This part holds the air cylinder of a robot's carton clamp and the free ends of its two guide shafts. With the cylinder's axis as datum, the frame offers the front faces of two 40 mm square uprights and of the rails on top of them, 200 mm to each side on centres, from 162 mm above to 50 mm below; the Ø25 mm shafts pass 80 mm to each side and 122 mm below, and must stay in line with a jaw at the frame's far end. The cylinder (ISO 15552, bore 63) has a Ø45 mm nose and four M8 threads on a 56.5 mm square, and pushes back with 1,870 N; an air valve with two M5 screws, 60 mm apart vertically, is centred 150 mm to the right and 90 mm up. Yearly need: 1,000.

One flat plate can meet all these neighbours, so I laser-cut it from 10 mm S235. Its wings span 440 mm and are welded to the uprights down to the cylinder's axis. If the welds ended higher, the push would lever the plate away from below.

As a simple beam between the uprights it sees 1,870 N × 400 / 4 = 187 N m. Through the middle, 221 mm of steel is left beside window and nose hole, which gives about 51 MPa.

Below the wings a 220 mm wide tongue carries the shaft holes. These are reamed to 25 mm after welding, in line with the far jaw. A Ø46 mm hole clears the nose, four 9 mm holes take the cylinder's screws, and two M5 threads hold the valve. A 130 × 60 mm window saves 0.6 kg.

The part in FreeCAD (millimetres):

```python
"""Ram plate. Its wings, which are welded to the posts, reach down to the ram's axis.

The origin lies 200 mm above that axis, on the front face, where the cylinder sits; y points up, and x to the right as seen from the jaws."""

import math
import FreeCAD as App
import Part
from FreeCAD import Vector

CLEARANCE = {3: 3.4, 4: 4.5, 5: 5.5, 6: 6.6, 8: 9, 10: 11, 12: 13.5, 16: 17.5, 20: 22, 24: 30}


def polar(r, angle, about=(0, 0)): return Vector(about[0] + r * math.cos(math.radians(angle)), about[1] + r * math.sin(math.radians(angle)), 0)


def corners(w, h, *r): return tuple((i * w / 2, j * h / 2, *r) for i, j in ((1, -1), (1, 1), (-1, 1), (-1, -1)))


def panel(w, h, r): return corners(w - 2 * r, h - 2 * r, r)


ADAPTER_START = -28
HAND_TUBE = 40
HAND_X = 200
HAND_PLATE_THICK = 10
HAND_TOP = ADAPTER_START - HAND_PLATE_THICK
SHAFT_D = 25
SHAFT_AT = ((-80, -322), (80, -322))
RAM_Z = -200
RAM_PLATE_THICK = 10
RAM_BOLTS = corners(56.5, 56.5)  # ISO 15552, bore 63
VALVE_AT = (150, -110)
VALVE_BOLT_D = 5
VALVE_BOLTS = ((0, 30), (0, -30))


def tangents(circles):
    """A taut band round circles (u, v, r), anticlockwise; r < 0 lies outside it. For each: centre, radius, and the angles at which the band meets and leaves it."""
    if sum(a[0] * b[1] - b[0] * a[1] for a, b in zip(circles, (*circles[1:], circles[0]))) < -1e-6:
        circles = circles[::-1]
    leaves = [math.degrees(math.atan2(b[1] - a[1], b[0] - a[0]) - math.acos((a[2] - b[2]) / math.hypot(b[0] - a[0], b[1] - a[1]))) for a, b in zip(circles, (*circles[1:], circles[0]))]
    return [(c[:2], c[2], leaves[k - 1], leaves[k - 1] + (leaves[k] - leaves[k - 1]) % (360 if c[2] > 0 else -360)) for k, c in enumerate(circles)]


def outline(circles):
    """The face inside that band."""
    arcs = [[polar(r, angle, centre) for angle in (a, (a + b) / 2, b)] for centre, r, a, b in tangents(circles)]
    edges = []
    for a, b in zip(arcs, arcs[1:] + arcs[:1]):
        edges += [Part.Arc(*a).toShape(), Part.LineSegment(a[2], b[0]).toShape()]
    return Part.Face(Part.Wire(edges))


def plate(circles, thick, windows=(), holes=()):
    """A flat piece on z = 0, with windows (centre, outline) and holes right through."""
    up = Vector(0, 0, thick)
    cuts = [outline(window).translated(Vector(*centre, 0)).extrude(up) for centre, window in windows]
    for d, points in holes:
        cuts += [Part.makeCylinder(d / 2, thick, Vector(u, v, 0)) for u, v in points]
    return outline(circles).extrude(up).cut(cuts)


def shifted(points, by): return tuple((u + by[0], v + by[1]) for u, v in points)


HAND_WIDTH = 2 * HAND_X + HAND_TUBE

half = ((HAND_WIDTH / 2 - 6, HAND_TOP - 6, 6), (HAND_WIDTH / 2 - 6, RAM_Z + 6, 6), (130, RAM_Z - 20, -20), (90, -345, 20))
shape = (*half, *((-x, z, r) for x, z, r in half[::-1]))
holes = [(SHAFT_D, SHAFT_AT), (46, ((0, RAM_Z),)), (CLEARANCE[8], shifted(RAM_BOLTS, (0, RAM_Z))), (VALVE_BOLT_D, shifted(VALVE_BOLTS, VALVE_AT))]

result = plate(shape, RAM_PLATE_THICK, [((0, -105), panel(130, 60, 15))], holes)
Part.show(result)
```
